- Reaches ahead of a rail carriage and carries a side roller, a limit switch and a buffer. Two per carriage, 80 a year.
- Datum: front edge and outer face of the carriage's side plate, at the rail's mid-height. "In" means toward the rail.
- Side plate: a tongue 6 thick and 36 high runs 63 ahead, with M6 threads at 15 and 50.
- Roller: 36 × 11 on an upright M8 bolt, 135 ahead and 25.9 in. It must press lightly on the rail's web and give way as web thickness varies.
- Switch: 56 × 22 × 8, two M3 screws 40 apart, centred 188 ahead and 23 in. It reads a magnet 27 above mid-height.
- Buffer: 25 across, M6 stud, its seat 265 ahead and 10 in. It may push back with 250 N.
- Between the rail's flanges, 80 of height is free, but the clips that hang the rail reach down to 36 above mid-height.
- Damp, dusty air.

Three fittings need three faces, and a folded channel offers them all. It is laser-cut from 3 mm S355, bent and painted.

The channel is 50 mm high, which puts the switch on its upper flange beside the magnet and stays within the 80 mm between the rail's flanges. The switch's top, 33 mm above mid-height, passes 3 mm under the rail's clips. Its inside height of 44 mm clears the 36 mm tongue, to which two M6 screws hold it. The flanges are 18 mm deep, but grow to 37 mm between 119 and 218 mm ahead. There they hold the roller's bolt at both ends and give the switch a full seat.

At the tip a tab 36 mm wide turns inward for the buffer. The 250 N act 11.5 mm from the middle of the 36 mm strip that carries the tab, and bend it with 2,875 / 54 = 53 MPa.

The roller is set 0.1 mm into the web. Arm and tongue together should spring at about 180 N/mm, still to be measured, which gives some 18 N of pressure. In round holes that would hold only for a web of 4.5 mm. A rolled web varies by about 0.5 mm either way, or 0.25 mm a side, so on a thin one the roller would stand 0.15 mm clear and not press. The roller's bolt therefore sits in two slots, 8.2 mm wide and 10.2 mm long, in line with the roller's way to the web, and each roller is set 0.1 mm into the thinnest web on its run. The thickest web then presses with at most 0.6 × 180 = 108 N. Spacers of 16.5 mm above and below the roller let the tightened bolt clamp it where it is set.

The part in FreeCAD (millimetres):

```python
"""Front guide arm.

From the brief's datum x runs ahead, z in toward the rail, and y is upright. Sizes named _X count from the rail's middle, which lies 46 in.
"""

import math
import FreeCAD as App
import Part
from FreeCAD import Vector

SIDES = (-1, 1)  # both ways from a middle
CLEARANCE = {3: 3.4, 4: 4.5, 5: 5.5, 6: 6.6, 8: 9, 10: 11, 12: 12.5}
RAIL_WEB = 4.5
CHEEK_X = 40
CHEEK_T = 6
CHEEK_OUT = CHEEK_X + CHEEK_T
GUIDE_H = 50
GUIDE_T = 3
GUIDE_ROLLER = (8, 36, 11)
GUIDE_SCREWS = (15, 50)
GUIDE_X = RAIL_WEB / 2 + GUIDE_ROLLER[1] / 2 - 0.1
FRONT_ARM_L = 265
FRONT_ROLLER_AT = 135
BUFFER_X = 36
SWITCH, SWITCH_AT, SWITCH_X, SWITCH_PITCH = (56, 22, 8), 188, 23, 40

XZ = App.Placement(Vector(0, 0, 0), App.Rotation(Vector(1, 0, 0), 90))  # faces -y
YZ = App.Placement(Vector(0, 0, 0), App.Rotation(Vector(1, 1, 1), 120))  # faces +x


def outline(points, plane):
    """A face through corners (x, y) or (x, y, radius), counterclockwise."""
    corners = []
    for before, point, after in zip(points[-1:] + points[:-1], points, points[1:] + points[:1]):
        p = Vector(*point[:2])
        if len(point) == 2:
            corners.append((p,))
            continue
        radius = point[2]
        u = (Vector(*before[:2]) - p).normalize()
        v = (Vector(*after[:2]) - p).normalize()
        half = u.getAngle(v) / 2
        reach = radius / math.tan(half)
        middle = p + (u + v).normalize() * (radius / math.sin(half) - radius)
        corners.append((p + u * reach, middle, p + v * reach))
    edges = []
    for corner, after in zip(corners, corners[1:] + corners[:1]):
        if len(corner) == 3:
            edges.append(Part.Arc(*corner).toShape())
        edges.append(Part.LineSegment(corner[-1], after[0]).toShape())
    return Part.Face(Part.Wire(edges)).transformed(plane.toMatrix())


def bent(path, t, radius, plane):
    """The section of a sheet t thick that lies to the left of path, bent at its corners."""
    ways = [(Vector(*b) - Vector(*a)).normalize() for a, b in zip(path, path[1:])]
    near, far = [], []
    for p, u, v in zip(path, ways[:1] + ways, ways + ways[-1:]):
        q = Vector(*p) + Vector(-u.y - v.y, u.x + v.x, 0) * (t / (1 + u.dot(v)))
        turn = u.cross(v).z
        near.append((*p, radius + t * (turn > 0)) if abs(turn) > 0.01 else p)
        far.append((q.x, q.y, radius + t * (turn < 0)) if abs(turn) > 0.01 else (q.x, q.y))
    return outline(near + far[::-1], plane)


def extrude_both(face, amount):
    """Extrudes a face on XZ by amount each way."""
    return face.translated(Vector(0, amount, 0)).extrude(Vector(0, -2 * amount, 0))


length = FRONT_ARM_L
roller = FRONT_ROLLER_AT
switch = SWITCH_AT

t, h, deep, lip = GUIDE_T, GUIDE_H / 2, CHEEK_OUT - 9, 18
start, end = roller - 16, switch + SWITCH[0] / 2 + 2
flange = [(3, -t), (length - 20, -t), (length - 20, lip, 3), (end + 10, lip, 3), (end, deep, 4), (start, deep, 4), (start - 19, lip, 3), (3, lip, 3)]

part = bent([(-h, deep), (-h, -t), (h, -t), (h, deep)], t, t, YZ).extrude(Vector(length, 0, 0))
part = part.common(extrude_both(outline(flange, XZ), h))
tab = extrude_both(bent([(length - 22, -t), (length, -t), (length, 24)], t, t, XZ), 18)  # buffer's tab
part = part.fuse(tab).removeSplitter()

holes = [Part.makeCylinder(CLEARANCE[6] / 2, 3 * t, Vector(x, 0, -2 * t)) for x in GUIDE_SCREWS]

# the roller is set to the thinnest web
z, r, s = CHEEK_OUT - GUIDE_X, 8.2 / 2, (10.2 - 8.2) / 2
y = -h - 1
a, b = Vector(roller - r, y, z - s), Vector(roller - r, y, z + s)
c, d = Vector(roller + r, y, z + s), Vector(roller + r, y, z - s)
slot = Part.Wire([
    Part.LineSegment(a, b).toShape(),
    Part.Arc(b, Vector(roller, y, z + s + r), c).toShape(),
    Part.LineSegment(c, d).toShape(),
    Part.Arc(d, Vector(roller, y, z - s - r), a).toShape(),
])
holes.append(Part.Face(slot).extrude(Vector(0, 2 * h + 2, 0)))

holes.append(Part.makeCylinder(6.5 / 2, t + 2, Vector(length - t - 1, 0, CHEEK_OUT - BUFFER_X), Vector(1, 0, 0)))
for side in SIDES:
    at = Vector(switch + side * SWITCH_PITCH / 2, -h - 1, CHEEK_OUT - SWITCH_X)
    holes.append(Part.makeCylinder(3 / 2, 2 * h + 2, at, Vector(0, 1, 0)))

result = part.cut(holes)
Part.show(result)
```
